Design the conductor that takes up to 2.7 kV and 2 mA from a hair-thin wire under a small ring to an electrode on top of the film above it. The datum is the lower edge of a flat seat on the ring's outside, 1.4 mm wide and 0.9 mm high, with both edges rounded by 0.1 mm. Tape and coated film add 0.091 mm above the ring and are cut back 0.1 mm from the seat. The electrode's tab, 1.4 mm wide, starts 0.2 mm inward of the seat and runs on toward the centre. Underneath, the ring is flat for 1.4 mm inward. The wire, 0.025 mm thick, will be bedded there in conductive paste. Hand laying needs 0.3 mm each side in the seat. The part flies with the ring, so it must weigh next to nothing. Twenty a year.

The conductor has to turn two tight corners and stick to resin and to a soft coated film, without solder or heat. Non-woven carbon tape, 0.05 mm thick with conductive adhesive on both faces, does this and weighs almost nothing. It is laser cut flat and folded by hand round the seat, with 0.1 mm inside radius to match the ring's edges.

The riser is 0.8 mm wide, which leaves 0.3 mm each side in the seat. Its height follows the stack: 0.9 mm of ring plus 0.091 mm of tape and film. On top it reaches 0.8 mm inward, so 0.6 × 0.8 mm lies on the electrode's tab.

Below it reaches 1.2 mm and stays on the ring's flat. There it widens to a patch of 1.0 × 1.6 mm, which gives the wire and its paste something to land on. The patch can be wider than the seat because it lies under the ring.

CAD program (build123d, mm):

```python
"""Live contact. Reaches over ring, tape and film onto the upper electrode's tab."""

from build123d import *

FILM_T = 0.04  # within 0.002
ELECTRODE_T = 0.001
CORNER_R = 0.2  # corners of the patch
RING_H = 0.9
CONTACT_T = 0.05
CONTACT_BEND = 0.1
CONTACT_UNDER = 1.2  # reach under the ring
CONTACT_OVER = 0.8  # reach over the top, onto the electrode's tab
PATCH_L = 1.0
PATCH_W = 1.6
RISER_W = 0.8
TAPE_T = CONTACT_T  # the tape between ring and film is as thick as the contact
LIVE_SPAN = RING_H + TAPE_T + FILM_T + ELECTRODE_T
span = LIVE_SPAN

half = CONTACT_T / 2
with BuildPart() as strip:
    with BuildSketch(Plane.XZ):
        with BuildLine():
            FilletPolyline((-CONTACT_UNDER, -half), (half, -half), (half, span + half), (-CONTACT_OVER, span + half), radius=CONTACT_BEND + half)
        trace(line_width=CONTACT_T)
    extrude(amount=RISER_W / 2, both=True)
    with BuildSketch():
        with Locations((-CONTACT_UNDER, 0)):
            RectangleRounded(PATCH_L, PATCH_W, CORNER_R, align=(Align.MIN, Align.CENTER))
    extrude(amount=-CONTACT_T)

result = strip.part
```
